An operator fastens a knife tool to a cutter's hollow shaft with this nut, by hand and several times a day. Heights in mm from the shaft's top face, upward positive.

- Shaft: M30x1 outside thread, ending at 0.
- Tool's collar: 28.5 diameter, from 0 to 3. The nut must pull it down onto the shaft.
- Above the collar the tool is 22.9 in diameter up to 6.3, where a 33 diameter part begins. The nut stays captive under it and turns freely.
- Room: 40 diameter.
- The tool may be pushed upward with 120 N. Hand torque is about 2 N m.
- 400 a year, with a surface that stands oily hands.

Two newton metres on M30x1 give about 2 / (0.2 × 0.03) = 330 N, nearly three times the upward load. Aluminium 6061 is ample for that and light in the hand. The nut is turned from bar and anodised black.

It is 16.5 mm high. The thread reaches 10.5 mm down the shaft, so the nut draws the tool home over its last 10 mm. A 3 mm lip with a 23 mm bore turns on the 22.9 mm neck and presses on the collar. It ends 0.3 mm below the part above, so it turns freely but cannot be lost.

For grip there are 32 flutes, 0.45 mm deep, cut with a bull-nose mill. They leave 0.95 mm of wall over the thread relief, where 330 N on 93 mm² is under 4 MPa.

The part in FreeCAD (millimetres):

```python
"""Collar nut, upright, from its lower face, which lies 10.5 below the shaft's top face once tight.

COLLAR_TOP and NUT_Z are heights above the end of the tool's nose, 131 below the shaft's top face.
"""

import math
import FreeCAD as App
import Part
from FreeCAD import Vector

IN = 25.4
M30_D = 30
EDGE, LEAD_IN, THREAD_START = 0.3, 0.5, 0.7
RELIEF_W = 2
BODY_D = 33
COLLAR_TOP = 134
NUT_Z, NUT_L = 120.5, 16.5
FLUTES, FLUTE_DEPTH, FLUTE_END = 32, 0.45, 6.4
FLUTE_D, FLUTE_R = IN / 8, 0.03 * IN
NUT_LIP, NUT_BORE = COLLAR_TOP - NUT_Z, 23
RELIEF_D = 30.2
NUT_OUTSIDE = [(BODY_D, 0, LEAD_IN), (BODY_D, NUT_L, THREAD_START)]
NUT_INSIDE = [(M30_D, 0, EDGE), (M30_D, NUT_LIP), (NUT_BORE, NUT_LIP, LEAD_IN), (NUT_BORE, NUT_L, EDGE)]


def chamfered(rows, inside=False):
    """A contour's points (diameter, z), with its chamfers drawn out."""
    face = 1 if inside else -1
    path = [(rows[0][0] + face, rows[0][1]), *rows, (rows[-1][0] + face, rows[-1][1])]
    points = []
    for before, (d, z, *edge), after in zip(path, path[1:], path[2:]):
        if not edge:
            points.append((d, z))
            continue
        for other in (before, after):
            if abs(other[1] - z) < 1e-6:
                points.append((d + math.copysign(2 * edge[0], other[0] - d), z))
            else:
                points.append((d, z + math.copysign(edge[0], other[1] - z)))
    return points


def half_section(outside, inside):
    """The face of a turned piece, between its outside and its bore."""
    contour = chamfered(outside) + chamfered(inside, True)[::-1]
    points = [Vector(d / 2, 0, z) for d, z in contour]
    return Part.Face(Part.makePolygon(points + points[:1]))


nut = half_section(NUT_OUTSIDE, NUT_INSIDE).revolve(Vector(0, 0, 0), Vector(0, 0, 1), 360)
relief = Part.makeCylinder(RELIEF_D / 2, RELIEF_W, Vector(0, 0, NUT_LIP - RELIEF_W))
nut = nut.cut(relief).removeSplitter()

flute = Part.makeCylinder(FLUTE_D / 2, NUT_L, Vector(0, 0, FLUTE_END))
flute = flute.makeFillet(FLUTE_R, [e for e in flute.Edges if abs(e.CenterOfMass.z - FLUTE_END) < 1e-6])
flute = flute.translated(Vector((BODY_D + FLUTE_D) / 2 - FLUTE_DEPTH, 0, 0))
flutes = [flute.rotated(Vector(0, 0, 0), Vector(0, 0, 1), i * 360 / FLUTES) for i in range(FLUTES)]

result = nut.cut(flutes).removeSplitter()
Part.show(result)
```
